Three hardened jaws slide radially in this housing, which also guides and seals their drive rod. Jaw-side face is z = 0.

- Jaws at 90°, 210°, 330°: necks 6.94 wide, feet 11.8 wide from z = 6.03 to 11.97, bearing over at least 11 mm of their length.
- Rod 5.97, with three arms 6 wide to radius 13.5, rising to z = 14; hub within radius 5.
- Spring 15.6 outside, 12.2 inside, 18.5 long, upper end at z = 34.3. The piston must stop at z = 24.2.
- Cylinder, 38 outside, 22 bore, seated at z = 17; on a 30 mm circle, M3 screws at 15°, 135°, 255°, reaching 6.7 deep, and a 2.5 mm dowel at 298°.
- Cover 22.5 × 1.5, M2 screws on 16 mm at 30°, 150°, 270°.
- O-rings 6 × 1.5 on the rod and 20 × 1 in the cylinder's bore.
- M3 through-bolts with small ISO 7092 washers, 6 across to pass the cover, on 29 mm at 40°, 160°, 280°.

One jaw may see 200 N axially, or 58 N outward 38 mm below the face. Air 6.5 bar, greased, light. 600 yearly.

Aluminium 7075, turned from bar, keeps the mass down, and hard anodising lets steel jaws slide on it without liners. The three T-slots are milled in one clamping: necks 7 wide, heads 12 wide, each 6 deep, which leaves 0.06 mm of play. A 0.3 mm relief along each slot's floor holds grease. At 200 N the lips carry about 4 MPa on average. The 58 N press harder: 47 mm below the middle of the feet, they tip the jaw with 2.7 Nm, which over 11 mm of length puts about 32 MPa on the ends of lips and floor. That is still far below the alloy's yield of about 500 MPa.

Pockets 6.5 wide and 14.3 deep take the rising arms. The spring's seat reaches down to z = 15.8, so 1.5 mm of floor is left over the pockets; this is the thinnest place under the spring.

In the middle stands a boss 11 mm across. It has a seat for a 6 × 8 × 6 bush next to the arms, a rod-seal groove above it, and a top at z = 24.2 that stops the piston. A 21.94 mm spigot with an O-ring groove centres and seals the cylinder. The cover sits in a recess 1.4 deep.

The model, in CadQuery:

```python
"""Guide housing."""

from math import cos, radians, sin, tan
import cadquery as cq

BODY_D = 38
GUIDE_H = 17
RIM_CHAMFER = 0.4
EDGE = 0.3  # edge break and lead-in
FINE_EDGE = 0.2
JAW_ANGLES = (90, 210, 330)
NECK_W = 7
NECK_H = 6
HEAD_W = 12
HEAD_H = 6
RELIEF = 0.3  # grease relief along the slot's floor
POCKET_W = 6.5  # the wedge's arms rise into these pockets
POCKET_R = 17.3
POCKET_DEPTH = 14.3
CENTRE_D = 10  # room for the wedge's hub
RECESS_D = 22.8
RECESS_DEPTH = 1.4
COVER_PCD = 16
COVER_ANGLES = (30, 150, 270)
COVER_TAP_DEPTH = 3.2  # below the recess
MOUNT_PCD = 29
MOUNT_ANGLES = (40, 160, 280)
MOUNT_BORE_D = 7.5
MOUNT_BORE_DEPTH = 3.6
SCREW_PCD = 30  # also the dowel
SCREW_ANGLES = (15, 135, 255)
SCREW_TAP_DEPTH = 8
DOWEL_ANGLE = 298
DOWEL_PRESS_D = 2.48
DOWEL_DEPTH = 4  # in each housing
SPIGOT_D = 21.94
SPIGOT_H = 4
SPIGOT_GROOVE_D, SPIGOT_GROOVE_W = 20.4, 1.3
SPIGOT_GROOVE_Z = 1.6  # above the seam, beyond the bore's lead-in
GROOVE_W = 1.9
BUSH_D = 8
BUSH_L = 6
BUSH_SINK = 0.4  # clears the fillet of the wedge's stem
ROD_CLEAR_D = 6.2  # the seal's lands don't touch the stem
ROD_GROOVE_D = 8.6
LAND = 0.8  # beside each groove of rod boss and piston
SEAT_D = 16.2  # ring seats in guide housing and piston
SEAT_HUB_D = 11
GUIDE_SEAT_DEPTH = 5.2
PITCH = {2: 0.4, 3: 0.5, 4: 0.7, 5: 0.8}
CORE = {d: round(d - p, 2) for d, p in PITCH.items()}
M3_CLEAR = 3.4
RUN_OUT = 2  # pitches of drilled hole under a blind thread
REAM_STOCK = 0.2  # on the diameter
REAM_RUN_OUT = 0.6  # drilled hole under a blind reamed one
BODY_R = BODY_D / 2
GUIDE_TOP = GUIDE_H + SPIGOT_H
BUSH_Z = POCKET_DEPTH + BUSH_SINK
BUSH_TOP = BUSH_Z + BUSH_L
ROD_GROOVE_Z = BUSH_TOP + LAND
BOSS_TOP = ROD_GROOVE_Z + GROOVE_W + LAND
SLOT_H = NECK_H + HEAD_H
OUT = (False, True, False)


def polar(radius, angle, z=0):
    return (radius * cos(radians(angle)), radius * sin(radians(angle)), z)


def circle_of(pcd, angles, z=0):
    return [polar(pcd / 2, angle, z) for angle in angles]


GUIDE_OUTSIDE = [(BODY_R - RIM_CHAMFER, 0), (BODY_R, RIM_CHAMFER), (BODY_R, GUIDE_H - EDGE / 2), (BODY_R - EDGE / 2, GUIDE_H),
                 (SPIGOT_D / 2, GUIDE_H), (SPIGOT_D / 2, GUIDE_TOP - EDGE), (SPIGOT_D / 2 - EDGE, GUIDE_TOP),
                 (SEAT_HUB_D / 2, GUIDE_TOP), (SEAT_HUB_D / 2, BOSS_TOP - EDGE), (SEAT_HUB_D / 2 - EDGE, BOSS_TOP)]
GUIDE_INSIDE = [(RECESS_D / 2 + EDGE, 0), (RECESS_D / 2, EDGE), (RECESS_D / 2, RECESS_DEPTH), (CENTRE_D / 2, RECESS_DEPTH), (CENTRE_D / 2, POCKET_DEPTH),
                (BUSH_D / 2 + EDGE, POCKET_DEPTH), (BUSH_D / 2, POCKET_DEPTH + EDGE), (BUSH_D / 2, BUSH_TOP),
                (ROD_CLEAR_D / 2, BUSH_TOP), (ROD_CLEAR_D / 2, BOSS_TOP - EDGE), (ROD_CLEAR_D / 2 + EDGE, BOSS_TOP)]


def turned(points, z=0):
    """A profile of (radius, height) points above z, revolved about the Z axis."""
    return cq.Workplane("XZ", origin=(0, 0, z)).polyline(points).close().revolve(360, (0, 0, 0), (0, 1, 0))


def ring(outer, inner, height):
    """A ring on z = 0: a groove or a seat."""
    return cq.Workplane("XY").circle(outer / 2).circle(inner / 2).extrude(height)


def blind_hole(d, depth):
    """A drilled hole from z = 0 down to its full depth, with a 140 degree point."""
    return turned([(0, 0), (0, -depth - d / 2 * tan(radians(20))), (d / 2, -depth), (d / 2, 0)])


def tapped_hole(d, depth):
    """A blind thread from z = 0 down, with the tap drill's hole under it."""
    core = blind_hole(CORE[d], depth + RUN_OUT * PITCH[d])
    return core.union(cq.Workplane("XY").circle(d / 2).extrude(-depth))


def dowel_hole(d, depth):
    """A reamed hole from z = 0 down, with its lead-in and the drilled hole under it."""
    pilot = blind_hole(round(d - REAM_STOCK, 1), depth + REAM_RUN_OUT)
    return pilot.union(turned([(0, 0), (d / 2 + EDGE, 0), (d / 2, -EDGE), (d / 2, -depth), (0, -depth)]))


def cut_at_angles(body, tool, angles):
    for angle in angles:
        body = body.cut(tool.rotate((0, 0, 0), (0, 0, 1), angle))
    return body


def cut_at_points(body, tool, points):
    for point in points:
        body = body.cut(tool.translate(point))
    return body


spigot_groove = ring(BODY_D, SPIGOT_GROOVE_D, SPIGOT_GROOVE_W)
cover_thread = tapped_hole(2, COVER_TAP_DEPTH).rotate((0, 0, 0), (1, 0, 0), 180)
screw_thread = tapped_hole(3, SCREW_TAP_DEPTH)
dowel_seat = dowel_hole(DOWEL_PRESS_D, DOWEL_DEPTH)
neck = cq.Workplane("XY").box(BODY_D, NECK_W, NECK_H, centered=OUT)
head = cq.Workplane("XY", origin=(0, 0, NECK_H)).box(BODY_D, HEAD_W, HEAD_H, centered=OUT)
lip_edges = (
    cq.Workplane("YZ")
    .polyline([(-NECK_W / 2 - EDGE, NECK_H), (NECK_W / 2 + EDGE, NECK_H), (NECK_W / 2, NECK_H - EDGE), (-NECK_W / 2, NECK_H - EDGE)])
    .close()
    .polyline([(-NECK_W / 2 - EDGE, 0), (NECK_W / 2 + EDGE, 0), (NECK_W / 2, EDGE), (-NECK_W / 2, EDGE)])
    .close()
    .extrude(BODY_D)
)
relief = turned(
    [(0, 0), (0, -NECK_H), (BODY_R + EDGE, -NECK_H), (BODY_R + EDGE, 2 * EDGE), (BODY_R - EDGE, 0)], SLOT_H + RELIEF
).intersect(cq.Workplane("XY").box(BODY_D, NECK_W, GUIDE_H, centered=OUT))
pocket = (
    cq.Workplane("XY", origin=(POCKET_R / 2, 0, SLOT_H))
    .slot2D(POCKET_R, POCKET_W)
    .extrude(POCKET_DEPTH - SLOT_H)
)
mount_hole = turned([
    (0, 0), (MOUNT_BORE_D / 2 + FINE_EDGE, 0), (MOUNT_BORE_D / 2, FINE_EDGE), (MOUNT_BORE_D / 2, MOUNT_BORE_DEPTH),
    (M3_CLEAR / 2, MOUNT_BORE_DEPTH), (M3_CLEAR / 2, GUIDE_H), (0, GUIDE_H),
])

housing = turned([*GUIDE_OUTSIDE, *reversed(GUIDE_INSIDE)])
# Three T-slots with broken edges at the rim
housing = cut_at_angles(housing, neck, JAW_ANGLES)
housing = cut_at_angles(housing, head, JAW_ANGLES)
rim = housing.faces("%CYLINDER").sort(lambda f: f.Area())[-1]
housing = (
    rim.edges()
    .filter(lambda e: RIM_CHAMFER + 1 < e.Center().z < SLOT_H + 1 and e.Length() < HEAD_W + 1)
    .chamfer(EDGE)
)
# Broken edges along both sides of the lips, grease reliefs, and the pockets for the wedge's arms
housing = cut_at_angles(housing, lip_edges, JAW_ANGLES)
housing = cut_at_angles(housing, relief, JAW_ANGLES)
housing = cut_at_angles(housing, pocket, JAW_ANGLES)
# Jaw side: through-bolts and cover threads
housing = cut_at_points(housing, mount_hole, circle_of(MOUNT_PCD, MOUNT_ANGLES))
housing = cut_at_points(housing, cover_thread, circle_of(COVER_PCD, COVER_ANGLES, RECESS_DEPTH))
# Cylinder side: seal grooves, spring seat, screw threads and dowel
housing = housing.cut(spigot_groove.translate((0, 0, GUIDE_H + SPIGOT_GROOVE_Z)))
housing = housing.cut(cq.Workplane("XY", origin=(0, 0, ROD_GROOVE_Z)).circle(ROD_GROOVE_D / 2).extrude(GROOVE_W))
housing = housing.cut(turned(
    [(SEAT_HUB_D / 2, 0), (SEAT_HUB_D / 2, -GUIDE_SEAT_DEPTH), (SEAT_D / 2, -GUIDE_SEAT_DEPTH), (SEAT_D / 2, -EDGE), (SEAT_D / 2 + EDGE, 0)],
    GUIDE_TOP,
))
housing = cut_at_points(housing, screw_thread, circle_of(SCREW_PCD, SCREW_ANGLES, GUIDE_H))
housing = housing.cut(dowel_seat.translate(polar(SCREW_PCD / 2, DOWEL_ANGLE, GUIDE_H)))

result = housing
```
